A 1.4 kg pane slides up and down behind a kiosk's door on a 1 mm wire rope. One piece has to carry the winch above it: a worm gear motor with its drum, and a sheave that turns the rope from upright to level. Measure across from the rope's upright run, which hangs 24.5 mm off the door. The door has M4 studs at -30 and +150 mm. Drum and sheave both guide the rope 12 mm from the face they run against. The sheave's rope circle has a radius of 11.5 mm, and its axle has an M4 thread. The drum is 36 mm across. The motor reaches 62 mm beyond its 6 mm shaft and has M3 threads 24 mm to that side of the shaft and 9 mm to the other, each ±9 mm in height. A stalled motor pulls 55 N. Indoors, 300 a year.

Drum and sheave run on the door's side of the bracket and the motor sits outside, so it becomes a hat: one 1.9 mm DC01 sheet, laser cut, bent four times and zinc plated.

The rope plane sets the height. With 24.5 mm to the rope and 12 mm more to the mounting face, the hat is 36.5 mm high inside. The sheave's M4 thread lies at 11.5 mm, so the rope leaves it on the upright line. 1.9 mm holds under three turns of M4, so a nut backs it.

I put the drum's shaft at 60 mm, which keeps drum and sheave well apart. The motor then ends at 122 mm, and the stud at 150 mm stays open to a nut driver. The legs are at -15 and 135 mm. The bracket is 50 mm wide along the rope's pull, so 55 N loads the legs in their stiff direction.

CAD program (build123d, mm):

```python
"""Outer winch bracket: x runs across from the rope's upright run, y up from the drum's shaft and z off the door."""

import math
from build123d import *

def grid(us, vs):
    return [(u, v) for u in us for v in vs]


def moved(points, *by):
    """The pattern repeated about each of the given centres."""
    return [(u + a, v + b) for a, b in by for u, v in points]


PLATE = 1.9
CLEAR = {3: 3.4, 4: 4.5, 5: 5.5, 6: 6.6}
GUIDE_D = 33
GROOVE_AT = 24.5
PANE_PLANES = (GROOVE_AT, GUIDE_D - GROOVE_AT)  # the first is the rope's distance from the door; the second is not used here
ROPE_DROP = 12
DRUM_U = 60
SHEAVE_D = 22
ROPE_D = 1
WINCH_SPAN, WINCH_W, WINCH_STUDS = (-15, 135), 50, [(-30, 0), (150, 0)]
SHEAVE_U = (SHEAVE_D + ROPE_D) / 2
WORM_HOLES = grid((-9, 24), (-9, 9))


def front(y):
    """A horizontal section of the hat, seen from below; u is x and v is z."""
    return Plane.XZ.offset(-y)


def level(z):
    return Plane.XY.offset(z)


def discs(plane, points, d):
    with BuildSketch(plane) as sketch:
        with Locations(*points):
            Circle(d / 2)
    return sketch.sketch


def holes(plane, points, d, depth):
    """Holes that enter at the plane and run against its normal; a negative depth runs with it."""
    extrude(discs(plane, points, d), -depth, mode=Mode.SUBTRACT)


def folded(plane, points, t, length, radius=None):
    """A folded sheet, extruded along the plane's normal. The points run along one of its faces, and the metal lies to their left."""
    points, r = [Vector(*p) for p in points], radius or t
    ways = [(b - a).normalized() for a, b in zip(points, points[1:])]
    lefts = [Vector(-w.Y, w.X) for w in ways]
    edges, ends = [], []
    for off in (0, t):
        last = start = points[0] + lefts[0] * off
        for corner, a, b, p, q in zip(points[1:], ways, ways[1:], lefts, lefts[1:]):
            turn = math.atan2(a.cross(b).Z, a.dot(b))
            swing = r + t if turn > 0 else -r
            centre = corner - a * abs(swing * math.tan(turn / 2)) + p * swing
            arc = [centre + n * (off - swing) for n in (p, (p + q).normalized(), q)]
            edges += [Edge.make_line(last, arc[0]), Edge.make_three_point_arc(*arc)]
            last = arc[2]
        edges.append(Edge.make_line(last, points[-1] + lefts[-1] * off))
        ends.append((start, points[-1] + lefts[-1] * off))
    extrude(plane * Face(Wire(edges + [Edge.make_line(*pair) for pair in zip(*ends)])), length, dir=plane.z_dir)


high = PANE_PLANES[0] + ROPE_DROP

with BuildPart() as part:
    (a, b), reach = WINCH_SPAN, 26
    folded(front(WINCH_W / 2), [(a - reach, 0), (a, 0), (a, high), (b, high), (b, 0), (b + reach, 0)], PLATE, WINCH_W)
    top = level(high + PLATE)
    holes(top, [(DRUM_U, 0)], 9, PLATE)
    holes(top, moved(WORM_HOLES, (DRUM_U, 0)), CLEAR[3], PLATE)
    holes(top, [(SHEAVE_U, 0)], 4, PLATE)
    holes(level(PLATE), WINCH_STUDS, 5, PLATE)

result = part.part
```
